Please design the shaft that takes a servo's torque from its last gear to the horn. z = 0 is the top of the gear's hub, 7.4 diameter.

Below it, the gear has a hexagonal hole 4.5 across flats, with two opposite corners cut off at 4.0 and all corners rounded 0.6; it is free down to z -3.55. A ball bearing, 6 x 10 x 2.5, stands from z 0.85 to 3.35; its inner ring is 7 outside, and the shaft must slide into it. The case has a 6.3 hole up to z 4.35.

The horn fits the 25-tooth, 5.9 spline, whose tip is at z 8.45, and is held by an M3 screw. Loads: 0.71 N m, with 47 N sideways at z 7.45. A pull on the horn must not draw the shaft out. It is exposed to weather. 20,000 a year.

Weather and a fine spline suggest stainless steel 304, metal injection moulded: spline and hexagon come from the mould at this volume, and the bearing seat, collar and thread are machined. So is the hexagon, which is moulded 0.1 oversize on each side: sintering scatters its 4.5 by about 0.02 either way, too much for its press fit.

The hexagon is 3.5 long and 0.01 over its hole, a press fit. It is solid; taken as a 4 mm round, it sees 57 MPa in torsion at 0.71 N m.

A collar, 7 diameter and 0.7 thick, sits on the hub. It lies under the bearing's inner ring with 0.15 to spare, so an upward pull ends there, and it doesn't reach the outer ring. The seat is 5.99, which slides into the 6 mm bore.

The spline is 4.9 long with a 0.45 lead-in. Its M3 thread is 5.5 deep. At the spline's foot the remaining tube, 5.25 by 3, sees about 28 MPa in torsion and 15 MPa in bending.

CAD program (CadQuery, mm):

```python
"""Output shaft. z = 0 at the shoulder that sits on the wheel's hub.

SPLINE_TOP, TOP_BEARING_Z and HUB_TOP are heights over the servo's underside; the hub's top is at 33.55 there.
"""

from math import cos, pi, radians, sin, tan
import cadquery as cq

EASE = 0.15  # seams and small lead-ins
CASE_PLAY = 0.15  # between the collar and the bearing, for the mouldings' scatter
PRESS = 0.01  # steel in an aluminium wheel, set with retaining compound: the form carries the torque
SPLINE_TEETH, SPLINE_D, SPLINE_TOP, SPLINE_L = 25, 5.9, 42, 4.9  # the 25T horn standard
SPLINE_ROOT_D, SPLINE_LAND, SPLINE_CHAMFER = 5.25, 0.14, 0.45
HORN_THREAD, HORN_THREAD_L, HORN_DRILL, HORN_DRILL_L, HORN_SINK = 3, 5.5, 2.5, 7.2, 3.6  # M3 horn screw
TOP_BEARING, TOP_BEARING_Z = (6, 10, 2.5), 34.4  # MR106: bore, outside, width
SEAT_PLAY = 0.01  # the shaft slides into the bearing's inner ring
HEX_AF, HEX_L = 4.5, 3.5  # keys the shaft in the output wheel
HEX_NARROW, HEX_R = 4, 0.6  # width over the two corners that are cut off, and the rounding of all corners
COLLAR_D, COLLAR_T = 7, 0.7  # under the upper bearing, so that a pull on the horn can't draw the shaft out
HUB_TOP = TOP_BEARING_Z - CASE_PLAY - COLLAR_T


def turned(profile):
    """A solid of revolution about z through (radius, z) points."""
    return cq.Workplane("XZ").polyline(profile).close().revolve(360, (0, 0, 0), (0, 1, 0))


def output_key(press=0):
    """The output wheel's broached hole, or so much larger what is pressed into it."""
    r = (HEX_AF + press) / 2 / cos(pi / 6)
    corners = [(r * cos(a), r * sin(a)) for a in (pi / 6 + k * pi / 3 for k in range(6))]
    return (
        cq.Workplane("XY")
        .polyline(corners)
        .close()
        .extrude(-HEX_L)
        .intersect(cq.Workplane("XY").rect(2 * HEX_AF, HEX_NARROW + press).extrude(-HEX_L))
        .edges("|Z")
        .fillet(HEX_R + press / 2)
    )


def spline_points():
    """The corners of the horn spline's serration, with a land on each crest and in each root."""
    points = []
    for k in range(2 * SPLINE_TEETH):
        r = (SPLINE_ROOT_D if k % 2 else SPLINE_D) / 2
        points += [(r * cos(a), r * sin(a)) for a in (k * pi / SPLINE_TEETH + side * SPLINE_LAND / 2 / r for side in (-1, 1))]
    return points


top, seat, spline = SPLINE_TOP - HUB_TOP, (TOP_BEARING[0] - SEAT_PLAY) / 2, SPLINE_D / 2
shaft = (
    output_key(PRESS)
    .union(cq.Workplane("XY").circle(COLLAR_D / 2).extrude(COLLAR_T))
    .union(cq.Workplane("XY").circle(seat).extrude(top - SPLINE_L))
    .edges(">Z")
    .chamfer(seat - spline)
    .union(cq.Workplane("XY").workplane(offset=top - SPLINE_L).polyline(spline_points()).close().extrude(SPLINE_L))
)

foot, crown = HEX_NARROW / 2 - EASE, spline - SPLINE_CHAMFER  # a lead-in at each end
shaft = shaft.intersect(turned([(0, -HEX_L), (foot, -HEX_L), (foot + 2, 2 - HEX_L), (crown + 2, top - 2), (crown, top), (0, top)]))

point = HORN_DRILL / 2 / tan(radians(59))
shaft = shaft.cut(turned([(0, top), (HORN_SINK / 2, top), (HORN_THREAD / 2, top - (HORN_SINK - HORN_THREAD) / 2), (HORN_THREAD / 2, top - HORN_THREAD_L),
                          (HORN_DRILL / 2, top - HORN_THREAD_L), (HORN_DRILL / 2, top - HORN_DRILL_L), (0, top - HORN_DRILL_L - point)]))

result = shaft
```
